- An intermediate gear in a toy's drive: a fast pinion turns it, and it turns the output gear.
- Datum: the inner face of the left post, with distances in mm to the right. The right post's face is at 6.94, and the gear must run freely between the two.
- It turns on a fixed steel pin, 0.8 across.
- Driven by 9 teeth, module 0.3, shifted outward by 0.45 module, 7.05 away, free from 4.6 to 7.1. Ratio 38 to 9.
- Drives 27 teeth, module 0.4, shifted inward by 0.45 module, 7.2 away, from 0.3 to 4.0. Ratio 3 to 1.
- Load: 14.8 N at the output teeth when the toy is pushed by hand.
- Greased once for life; 300,000 a year.

The ratios fix 38 teeth at module 0.3 and 9 at module 0.4. I mould both in one piece of acetal, so the torque of 14.8 N × 1.8 mm = 27 mN·m needs no press fit. On the large wheel it is only 27/5.7 = 4.7 N, and 2 mm of width is enough there.

Nine plain teeth would be badly undercut. Shifting them outward by 0.45 module thickens their roots and leaves about 1 mm of wall round the bore. The pinion is 4.7 mm long and covers the output teeth fully. A 0.4 mm disc at the wheel ties its teeth together over their full height, beyond the output gear's edge.

Over all the gear is 6.7 mm long, with 0.24 mm of play between the posts. The bore is 0.88 mm. The moulding gate sits in a well 0.5 mm deep, so its stub can't rub on the right post.

The part in CadQuery (millimetres):

```python
"""Drive gear. +z points to the right; z = 0 is the large wheel's left face, 4.82 from the left post with the play shared equally."""

from math import acos, cos, pi, radians, sin, tan
import cadquery as cq

MODULE, OUTPUT_MODULE, SHIFT, BACKLASH = 0.3, 0.4, 0.45, 0.06
PINION_TEETH = 9
WHEEL_TEETH = 38
PINION_FORM, WHEEL_FORM = (0.9, 1.3), (1.03, 1.2)  # addendum and dedendum, in modules
GEAR_X, GEAR_W = (5.3, 2.7, -1.8), (1.5, 2, 3.7)  # left face, counted from a point 2.12 to the right of the left post, and width: the driving gear's wheel, this gear's wheel, the output gear
PINION_PAST = 0.2
PINION_SHROUD = (0.3, 0.4)
GATE_X, GATE_WELL_D, GATE_WELL_DEPTH = 2.4, 2.6, 0.5
PIN_D = 0.8
PIN_PLAY = 0.08


def teeth(count, module):
    """Involute spur teeth, 20 degrees, with round roots, the first on +x. Pinions are shifted outward and wheels inward."""
    shift, (addendum, dedendum) = (SHIFT, PINION_FORM) if count == PINION_TEETH else (-SHIFT, WHEEL_FORM)
    pitch = module * count / 2
    base, root, tip = pitch * cos(radians(20)), pitch - module * (dedendum - shift), pitch + module * (addendum + shift)
    involute = lambda r: tan(acos(min(base / r, 1))) - acos(min(base / r, 1))
    half = lambda r: (pi * module / 2 + 2 * shift * module * tan(radians(20)) - BACKLASH / 2) / (2 * pitch) + involute(pitch) - involute(r)
    at = lambda r, angle: (r * cos(angle), r * sin(angle))
    foot, gap = max(base, root + 0.4 * module), pi / count
    flank = (foot + tip) / 2
    gear = cq.Workplane("XY").moveTo(*at(foot, -half(foot)))
    for k in range(count):
        middle = 2 * k * gap
        gear = (
            gear.threePointArc(at(flank, middle - half(flank)), at(tip, middle - half(tip)))
            .lineTo(*at(tip, middle + half(tip)))
            .threePointArc(at(flank, middle + half(flank)), at(foot, middle + half(foot)))
            .threePointArc(at(root, middle + gap), at(foot, middle + 2 * gap - half(foot)))
        )
    return gear.close()


def cluster(stage, module):
    """A wheel on z = 0 with the next stage's pinion under it, free on a pin."""
    wheel = teeth(WHEEL_TEETH, MODULE).extrude(GEAR_W[stage])
    pinion = teeth(PINION_TEETH, module).extrude(-(GEAR_X[stage] - GEAR_X[stage + 1] + PINION_PAST))
    # ties the pinion's teeth together at their foot
    shroud = cq.Workplane("XY").circle(module * (PINION_TEETH + 3) / 2).extrude(-PINION_SHROUD[stage])
    # sinks the gate under the face that runs on the post
    well = cq.Solid.makeCone(
        GATE_WELL_D / 2,
        GATE_WELL_D / 2 - GATE_WELL_DEPTH * tan(radians(30)),
        GATE_WELL_DEPTH,
        cq.Vector(GATE_X, 0, GEAR_W[stage]),
        cq.Vector(0, 0, -1),
    )
    return (
        wheel.union(pinion)
        .union(shroud)
        .cut(cq.Workplane(obj=well))
        .faces(">Z")
        .workplane(origin=(0, 0, 0))
        .hole(PIN_D + PIN_PLAY)
    )


result = cluster(1, OUTPUT_MODULE)
```
